At each hip and ankle roll joint of a 1.5 kg walking robot, a metal fork straddles a servo. One ear is driven by the output. We need the part that carries the other ear on the servo's plain boss.

Measure along the axis from the servo's middle. The boss is 5.8 mm in diameter and ends at 18.8 mm. Round its foot a 9 mm collar reaches 15.5 mm. A flat-head screw, 8 mm across and 1.1 mm high, seats on the boss's end. The ear's inner face lies at 20.5 mm. The ear has a 9 mm end radius, a 7 mm centre hole and four 2.3 mm holes on an 8.5 mm square, for 2 mm screws.

The fork is rigid and its width varies by a few tenths, which this part must take up. It turns freely, carries 15 N and more in falls, and runs dry. The fork is pushed on sideways. We use 4,000 a year.

The ear needs a radial bearing that does not fix it along the axis. I use a disc of 17 mm diameter, 4.5 mm thick, moulded in PA6-GF30; its wear on the dry boss is to be tested.

The bore is 6 mm, so there is 0.2 mm of play on the boss. About 2.2 mm of its length bears: 15 N / (5.8 x 2.2 mm) = 1.2 MPa.

The disc's foot starts at 16 mm, 0.5 mm off the collar. The recess for the screw head has its floor at 18.6 mm, 0.2 mm under the head. The disc can therefore slide 0.7 mm in all and follow the fork. Even fully in, the head stays 0.1 mm below the disc's face, so it never touches the ear.

Four 1.6 mm pilot holes take the ear's screws. A 0.8 mm chamfer on the outer edge leads the fork on. Four blind holes between the pilots core out the thick rim.

The part in CadQuery (millimetres):

```python
"""Free horn."""

import math
import cadquery as cq

SHAFT_END = 18.8
IDLER_BORE = 6
PILOT = 1.6
SQUARE = [(x, y) for x in (-4.25, 4.25) for y in (-4.25, 4.25)]  # horn holes, on a 12 mm circle
DIAMOND = [(0, 6), (-6, 0), (0, -6), (6, 0)]  # the same, turned by 45 degrees
DRAFT = 1
LEAD_IN = 0.3
HORN_R = 8.5
HORN_TOP = 20.5
HUB_FOOT = 16
HORN_FLOAT, HORN_CHAMFER = (0.5, 0.2), 0.8  # a free horn slides in and out on its boss, which is the clearance of the fork over both horns
FLAT_HEAD_D = 8


def lean(height, angle=DRAFT):
    return height * math.tan(math.radians(angle))


height = HORN_TOP - HUB_FOOT
bore_r = IDLER_BORE / 2
head_r = (FLAT_HEAD_D + 0.4) / 2
head_seat = SHAFT_END - HORN_FLOAT[1]

foot = cq.Workplane("XY", origin=(0, 0, HUB_FOOT))
pilots = foot.pushPoints(SQUARE).circle(PILOT / 2).extrude(height)

core_height = height - 1.5
core = cq.Solid.makeCone(1, 1 - lean(core_height), core_height)
coring = foot.pushPoints(DIAMOND).eachpoint(lambda loc: core.moved(loc), useLocalCoordinates=True)

horn = (
    cq.Workplane("XZ")
    .polyline(
        [
            (bore_r + LEAD_IN, HUB_FOOT),
            (HORN_R, HUB_FOOT),
            (HORN_R - lean(height - HORN_CHAMFER), HORN_TOP - HORN_CHAMFER),  # leads the fork on
            (HORN_R - lean(height) - HORN_CHAMFER, HORN_TOP),
            (head_r, HORN_TOP),
            (head_r, head_seat),
            (bore_r, head_seat),
            (bore_r, HUB_FOOT + LEAD_IN),
        ]
    )
    .close()
    .revolve(360, (0, 0), (0, 1))
    .cut(pilots)
    .cut(coring)
)

result = horn
```
